Rotor shaft for a 3000 rpm servo motor, 12,000 a year. Distances are from the plane where the customer's pulley stops, positive rearward.

- **Pulley:** 24 j6, from −50 to 0, against a square shoulder; key 8 × 7 × 32 flush with the end; M8 centre thread.
- **Front bearing:** bore 25, from 7.7 to 22.7, locked from the front by a bevelled 25 × 1.2 retaining ring.
- **Rotor:** four steel cores, bore 28.02 mm, from 30.7 to 132.3, on one 4 × 4 × 100 key. An aluminium ring, 3 mm thick with a 28.00 mm bore, closes each end. All go on hot at 200 °C.
- **Rear bearing:** bore 17, from 136.5 to 148.5.
- **Encoder:** hollow taper 1:10, 10 mm at 152 and about 11 mm long, drawn on by an M4 screw.

Belt pull is 750 N at −25, and peak torque 27.1 Nm.

Everything fits round one axis and steps down toward both ends, so the shaft is turned from C45 bar. The seats and the taper are then ground between centres, which keeps bearings, rotor and encoder true to each other. The countersinks at both ends are 60°, like the grinding centres; at 90°, a centre would bear only on an edge at the thread. Their mouths of 10 and 5 mm leave 1.7 and 0.9 mm of cone ahead of the M8 and M4 threads.

A 31 mm collar separates the front bearing from the rotor and gives both a shoulder. Cores and end rings share one seat of 28.04 mm. Their own bores set the grip: 0.02 mm on the cores and 0.04 mm on the aluminium, which loosens more when hot. The bearing seats are 0.012 mm over their bores.

The pulley's shoulder is only 0.5 mm high, so a small undercut keeps its corner square.

The weakest loaded section is the retaining-ring groove, 22.4 mm across. Belt pull bends it to 750 × 33/1103 = 22 MPa and peak torque adds 12 MPa of shear, together √(22² + 3 × 12²) = 30 MPa. The bending reverses with every turn, so fatigue decides: even if the groove's sharp corners raise this fourfold, to 120 MPa, it stays at about half of the 250 MPa or so that C45 endures. The front keyway stops 7 mm short of the shoulder.

CAD program (CadQuery, mm):

```python
"""Shaft."""

import math
import cadquery as cq

LEAD_IN = 0.5
PITCH = {3: 0.5, 4: 0.7, 5: 0.8, 8: 1.25}
DRILL_POINT = 140
CENTRE_POINT = 60  # the countersinks at both ends fit the grinding centres
FRONT_BEARING, REAR_BEARING = (25, 52, 15), (17, 40, 12)  # high-capacity 6205 and plain 6203, C3, with FKM seals and grease for 150 C
FRONT_BEARING_AT, REAR_BEARING_AT = 7.7, 136.5
BEARING_GRIP = 0.012
RING_BEVEL, RING_PLAY = 15, 0.3  # bevelled retaining rings wedge the front bearing tight, and take up 0.25 of tolerance each; their grooves run on under it
SHAFT_RING_T = 1.2
SHAFT_BEVEL_D = 25.6
SHAFT_GROOVE_D = 22.4
END_D, END_L, END_THREAD, END_DRILL, END_MOUTH = 24, 50, 19, 24, 10
KEY_H = 7
KEYWAY_W = 7.97
KEYWAY_DEPTH = 4
KEYWAY_L = 43
SHOULDER_EDGE, UNDERCUT_W, UNDERCUT_DEPTH = 0.15, 1, 0.2  # square shoulder where the pulley stops, at z = 0
COLLAR_D, CORE_SEAT_D, REAR_SHOULDER_D = 31, 28, 22
BALANCE_GRIP = 0.04
TAPER_AT, TAPER_D, TAPER_L, TAPER, TAPER_THREAD, TAPER_DRILL, TAPER_MOUTH = 152, 10, 11, 0.1, 11, 13, 5  # encoder taper 1:10
PACKS = 4
PACK_L = 25.4
ROTOR_KEY_W = 4
ROTOR_KEYWAY_L = 100.2
ROTOR_KEY_FROM = 11.5
BALANCE_T = 3
ROTOR_L = PACKS * PACK_L
STACK_AT, STACK_L = 31.5, 100  # place and length of the stator's iron, on whose middle the rotor is centred
STACK_MIDDLE = STACK_AT + STACK_L / 2
ROTOR_AT = STACK_MIDDLE - ROTOR_L / 2


def lean(length, angle):
    return length * math.tan(math.radians(angle))


def revolved(corners):
    """Half a section (radius, z), revolved about z."""
    return cq.Workplane("XZ").polyline(corners).close().revolve(360, (0, 0, 0), (0, 1, 0))


def drilled(d, depth, thread=0, thread_depth=0):
    """The room that a drill of d, and a tap after it, take below z = 0."""
    wall = [(thread / 2, 0), (thread / 2, -thread_depth), (d / 2, -thread_depth)] if thread else [(d / 2, 0)]
    return revolved([(0, 0), *wall, (d / 2, -depth), (0, -depth - lean(d / 2, 90 - DRILL_POINT / 2))])


def tap_drill(thread):
    return round(thread - PITCH[thread] + 0.01, 1)


def tapped(thread, thread_depth, depth):
    return drilled(tap_drill(thread), depth, thread, thread_depth)


def centre(mouth):
    """The room of a centre's countersink below z = 0."""
    return revolved([(0, 0), (mouth / 2, 0), (0, -lean(mouth / 2, 90 - CENTRE_POINT / 2))])


def ring_groove(seat_d, floor_d, bevel_d, thickness):
    """The groove (radius, z) of a bevelled ring before the front bearing, from its sloping wall round to its square one."""
    wall = [(d / 2, FRONT_BEARING_AT - thickness + lean(abs(d - bevel_d) / 2, RING_BEVEL)) for d in (seat_d, floor_d)]
    return [*wall, *((d / 2, FRONT_BEARING_AT + RING_PLAY) for d in (floor_d, seat_d))]


COLLAR_FROM, COLLAR_TO = FRONT_BEARING_AT + FRONT_BEARING[2], ROTOR_AT - BALANCE_T
CORE_SEAT_TO = ROTOR_AT + ROTOR_L + BALANCE_T + 0.4
JOURNAL_TO, SHAFT_TO = REAR_BEARING_AT + REAR_BEARING[2] + 1, TAPER_AT + TAPER_L
SHAFT_GROOVE = ring_groove(SHAFT_BEVEL_D, SHAFT_GROOVE_D, SHAFT_BEVEL_D, SHAFT_RING_T)


def shaft_front():
    """(radius, z) from the drive end to the collar."""
    end, seat, collar = END_D / 2, (FRONT_BEARING[0] + BEARING_GRIP) / 2, COLLAR_D / 2
    return [(end - LEAD_IN, -END_L), (end, LEAD_IN - END_L), (end, 0), (seat - SHOULDER_EDGE, 0), (seat, 2 * SHOULDER_EDGE), (seat, COLLAR_FROM), (collar - 0.3, COLLAR_FROM), (collar, COLLAR_FROM + 0.3)]


def shaft_rear():
    """(radius, z) from the collar to the encoder taper."""
    core, shoulder, seat = (CORE_SEAT_D + BALANCE_GRIP) / 2, REAR_SHOULDER_D / 2, (REAR_BEARING[0] + BEARING_GRIP) / 2
    return [(COLLAR_D / 2, COLLAR_TO), (core, COLLAR_TO), (core, CORE_SEAT_TO - 0.8), (core - 0.4, CORE_SEAT_TO), (shoulder, CORE_SEAT_TO), (shoulder, REAR_BEARING_AT), (seat, REAR_BEARING_AT),
            (seat, JOURNAL_TO - 0.8), (seat - 0.4, JOURNAL_TO), (TAPER_D / 2, JOURNAL_TO), (TAPER_D / 2, TAPER_AT), ((TAPER_D - TAPER * TAPER_L) / 2, SHAFT_TO)]


def keyway(floor, z, length, width, height):
    """The room of a keyway along the shaft, from its floor at y outwards, with its middle at z."""
    plane = cq.Plane(origin=(0, floor, z), xDir=(0, 0, 1), normal=(0, 1, 0))
    return cq.Workplane(plane).slot2D(length, width).extrude(height)


undercut = cq.Workplane("XY").circle(END_D / 2).circle(END_D / 2 - UNDERCUT_DEPTH).extrude(-UNDERCUT_W)

shaft = (
    revolved([(0, -END_L), *shaft_front(), *shaft_rear(), (0, SHAFT_TO)])
    .cut(revolved(SHAFT_GROOVE))
    .cut(undercut)
    .cut(keyway(ROTOR_KEY_FROM, STACK_MIDDLE, ROTOR_KEYWAY_L, ROTOR_KEY_W, ROTOR_KEY_W))
    .cut(keyway(END_D / 2 - KEYWAY_DEPTH, -END_L, 2 * KEYWAY_L, KEYWAY_W, KEY_H))
)
for tool in (tapped(8, END_THREAD, END_DRILL), centre(END_MOUTH)):
    shaft = shaft.cut(tool.rotate((0, 0, 0), (1, 0, 0), 180).translate((0, 0, -END_L)))
for tool in (tapped(4, TAPER_THREAD, TAPER_DRILL), centre(TAPER_MOUTH)):
    shaft = shaft.cut(tool.translate((0, 0, SHAFT_TO)))

result = shaft
```
